A belt idler wheel, 38 mm wide, has a 6002 bearing (15 x 32 x 9) flush with each face and turns on a fixed 12 mm axle. The wheel is lowered into a pocket 42 mm wide, and only then is the axle pushed through from the side. Two of these parts, one from each end, fill the space between axle and bearings, keep the wheel off the pocket's walls, and must stay in place while the wheel goes in. The bearing's inner ring is 20.4 mm over its outside. The belt loads the wheel with 2,400 N; 80 parts a year are wanted.

The part has to go in with the wheel, so it needs its own hold in the bearing. A 14.99 mm spigot slips into the 15 mm inner ring, which stands still and needs no press fit. The 12 mm bore takes the axle.

Outside the bearing is a flange, 20 mm across and 1.9 mm thick. It stays inside the inner ring's 20.4 mm, so it can't rub on the seal or the outer ring. Two flanges and the wheel make 41.8 mm, which leaves 0.2 mm in the pocket.

Each spacer is 20.9 mm long, so the spigots meet at the wheel's middle. End thrust then passes from spacer to spacer and doesn't squeeze the bearings.

Half the belt load, 1,200 N over 12 x 9 mm, is 11 MPa, so free-cutting steel is ample. Bore and spigot are turned in one chucking to keep them concentric.

The part in build123d (millimetres):

```python
"""Idler spacer. Its spigot sits in the bearing, so that it goes into the pocket with the wheel, and butts on its fellow; its flange bears on the inner ring alone."""

from build123d import *

STANDING = (Align.CENTER, Align.CENTER, Align.MIN)
LEAD_IN = 0.5
PULLEY_W = 38
IDLER_BEARING = (15, 20.4, 32, 9)  # 6002
AXLE_W = 12
BEARING_FIT = 0.01  # the spigot is easy (g6) in the inner ring, which stands still
SPACER_FLANGE = (20, 1.9)
AXLE_SHOULDER = PULLEY_W / 2 + SPACER_FLANGE[1]
IDLER_SPACER = (AXLE_W, IDLER_BEARING[0] - BEARING_FIT, AXLE_SHOULDER)

(bore, spigot, length), (flange, t) = IDLER_SPACER, SPACER_FLANGE
with BuildPart() as spacer:
    Cylinder(spigot / 2, length, align=STANDING)
    chamfer(spacer.faces().sort_by(Axis.Z)[-1].edges(), LEAD_IN)
    Cylinder(flange / 2, t, align=STANDING)
    Hole(bore / 2)
    chamfer(spacer.edges().filter_by(GeomType.CIRCLE).group_by(SortBy.RADIUS)[0], LEAD_IN)

result = spacer.part
```
